- Closes the case of a motor's speed controller on a drone's arm, in the rotor's downwash.
- Datum: the lid's seat, centred on the case; x toward the motor.
- Case rim: 174 x 75.8 mm, corners 8 mm, with a 2 mm soft foam gasket to be squeezed to 1.3 mm. Stops in the case set that height.
- Screws: four M3 at x ±82.5, y ±26, none between.
- Keep free inside: 12 mm above the seat over x ±60, y ±22.
- Three motor leads leave toward +x, side by side, 7.2 mm above the seat, through a rubber seal made for a 7 x 23 mm slot.
- The controller carries up to 200 A; its warm air should lose heat through the lid.
- Hosed down daily, IP56; 80,000 a year.

The lid has to shed heat and stay stiff between screws 165 mm apart, while being thin and light. Die-cast A380 does all three, and powder coating keeps off fertiliser.

A 2 mm flange covers the gasket. Out of it rises a dome with 1.6 mm walls, 16.7 mm high outside and about 15 mm inside. Its sloping sides work as a deep edge that keeps the long flange straight, which is enough because foam asks for little pressure. The slopes also shed water.

Seven ribs run across the roof toward the motor's end, where the leads leave. They stand 2 mm proud and add surface in the downwash.

The leads leave sideways, so their slot lies across the mould's draw. One slide forms it at full size, and no milling is needed afterwards. The four screw holes are cast in by pins.

The model, in build123d:

```python
"""Controller lid. z = 0 is the axis of the drone's arm; the lid's seat lies at z = 53.3."""

from collections import namedtuple
from itertools import combinations
from math import hypot, radians, tan
from build123d import *

DRAFT = 1  # mouldings
SIDES = (1, -1)
PHASE_Y = (-8, 0, 8)
PHASE_Z = 60.5
PHASE_SLOT = 7
ESC_HALF = 87
ESC_Y = 35.5
ESC_RIM = 52
ESC_GASKET = 2
ESC_FLANGE = 2
ESC_LID_Z = ESC_RIM + 0.65 * ESC_GASKET
ESC_LID_SCREWS = [(x, y) for x in (-82.5, 82.5) for y in (-26, 26)]
SADDLE_WALL = 2.4
ADD = Mode.ADD
CUT = Mode.SUBTRACT
ASIDE = Mode.PRIVATE
X, Y, Z = Vector(1, 0, 0), Vector(0, 1, 0), Vector(0, 0, 1)
Bore = namedtuple("Bore", "at along d depth tap ream draft sink fine", defaults=(0, False, 0, 0, 0))  # tap: the thread's depth; sink: the countersink's diameter; fine: a fine pitch
PITCH = {3: 0.5, 4: 0.7, 5: 0.8, 6: 1, 8: 1.25, 10: 1.5}


def frame(origin, z, x=None):
    z = Vector(z).normalized()
    x = Vector(x) if x is not None else (Y if abs(z.X) > 0.9 else X)
    return Plane(Vector(origin), x - z * x.dot(z), z).location


def polygon(points, r=0):
    turning = sum(a[0] * b[1] - a[1] * b[0] for a, b in zip(points, points[1:] + points[:1]))
    with BuildSketch() as sketch:
        Polygon(*(points if turning > 0 else points[::-1]), align=None)
        if r:
            fillet(sketch.vertices(), r)
    return sketch.sketch


def slab(u0, u1, v0, v1, r=0):
    return polygon([(u0, v0), (u1, v0), (u1, v1), (u0, v1)], r)


def stadium(start, end, d):
    with BuildSketch() as sketch:
        SlotCenterPoint((Vector(start) + Vector(end)) / 2, end, d)
    return sketch.sketch


def pad(sketch, start, end, draft=0, axis="Z", mode=ADD, at=Location()):
    """Extrudes along an axis, narrowing by the draft toward the end. Sketches lie in (y, z), (x, z) or (x, y)."""
    on, sign = {"X": (Plane.YZ, 1), "Y": (Plane.XZ, -1), "Z": (Plane.XY, 1)}[axis]
    solid = extrude(sketch, abs(end - start), dir=Z, taper=draft, mode=ASIDE)
    if sign * (end - start) < 0:
        solid = solid.mirror(Plane.XY)
    solid = at * on.location * Pos(0, 0, sign * start) * solid
    return solid if mode == ASIDE else add(solid, mode=mode)


def facets(points, inset=0, r=0, twin=True):
    """The convex body on these corners and their twins across x = 0, its faces moved in by inset, its edges rounded by r."""
    points = sorted({(side * x, y, z) for x, y, z in points for side in (SIDES if twin else (1,))})
    faces = {}
    for a, b, c in combinations(points, 3):
        u, v = [q - p for p, q in zip(a, b)], [q - p for p, q in zip(a, c)]
        normal = [u[i - 2] * v[i - 1] - u[i - 1] * v[i - 2] for i in range(3)]
        if (size := hypot(*normal)) > 1e-6:
            heights = [sum(n * (q - p) for n, p, q in zip(normal, a, point)) / size for point in points]
            for sign in SIDES:
                if all(sign * h < 1e-6 for h in heights):
                    faces[tuple(round(sign * n / size, 5) + 0 for n in normal)] = Plane(a, z_dir=[sign * n for n in normal])
    return hewn(faces.values(), inset, r)


def hewn(planes, inset=0, r=0, room=((-1500, -1500, -1500), (3000, 3000, 3000))):
    """What is left of a block behind these planes."""
    solid = Solid.make_box(*room[1], Plane(room[0]))
    for plane in planes:
        solid = solid.split(plane.offset(-inset - r), Keep.BOTTOM)
    return solid.offset_3d([], r, kind=Kind.ARC) if r else solid


def bore_solid(hole, pointed=True):
    r = (hole.d - (hole.fine or PITCH[hole.d]) if hole.tap else hole.d) / 2
    mouth = [(hole.d / 2, 0), (hole.d / 2, hole.tap), (r, hole.tap)] if hole.tap else [(r, 0)]
    if hole.sink:
        mouth = [(hole.sink / 2, 0), (r, hole.sink / 2 - r)]
    profile = [(0, 0), *mouth, (r - hole.depth * tan(radians(hole.draft)), hole.depth), (0, hole.depth + pointed * r / tan(radians(59)))]
    return frame(hole.at, hole.along) * revolve(Plane.XZ * polygon(profile), Axis.Z, mode=ASIDE)


def core(holes):
    """Flat-bottomed holes that pins of the mould leave."""
    add([bore_solid(hole, False) for hole in holes], mode=CUT)


def up(points, z, d, depth):
    return [Bore((x, y, z), Z, d, depth) for x, y in points]


SADDLE_Y = ESC_Y + SADDLE_WALL
ESC_LID_HOLES = up(ESC_LID_SCREWS, ESC_LID_Z, 3.4, ESC_FLANGE)
ESC_LEADS = frame((77.1, 0, PHASE_Z), X)


def lead_slot(reach=1):
    return pad(stadium((PHASE_Y[0], 0), (PHASE_Y[-1], 0), PHASE_SLOT - 0.1), -4, reach, -DRAFT, mode=ASIDE, at=ESC_LEADS)


holes = True

dome = [(x, s * y, z) for s in SIDES for x, y, z in ((78.5, 30, 45), (73, 36.5, 45), (76, 27, 65), (70, 34, 63), (66, 24, 70))]
with BuildPart() as part:
    add(facets(dome))
    pad(slab(-ESC_HALF, ESC_HALF, -SADDLE_Y, SADDLE_Y, 8), ESC_LID_Z, ESC_LID_Z + ESC_FLANGE, 2)
    for x in range(-6, 50, 9):  # cooling ribs
        add(facets([(x + k * w, s * y, z) for k in SIDES for s in SIDES for w, y, z in ((1.5, 36.5, 54), (1.1, 35.5, 65), (0.8, 25, 72))], twin=False))
    add(facets(dome, 1.6), mode=CUT)
    split(bisect_by=Plane.XY.offset(ESC_LID_Z), keep=Keep.TOP)
    if holes:
        core(ESC_LID_HOLES)
        add(lead_slot(), mode=CUT)

result = part.part
```
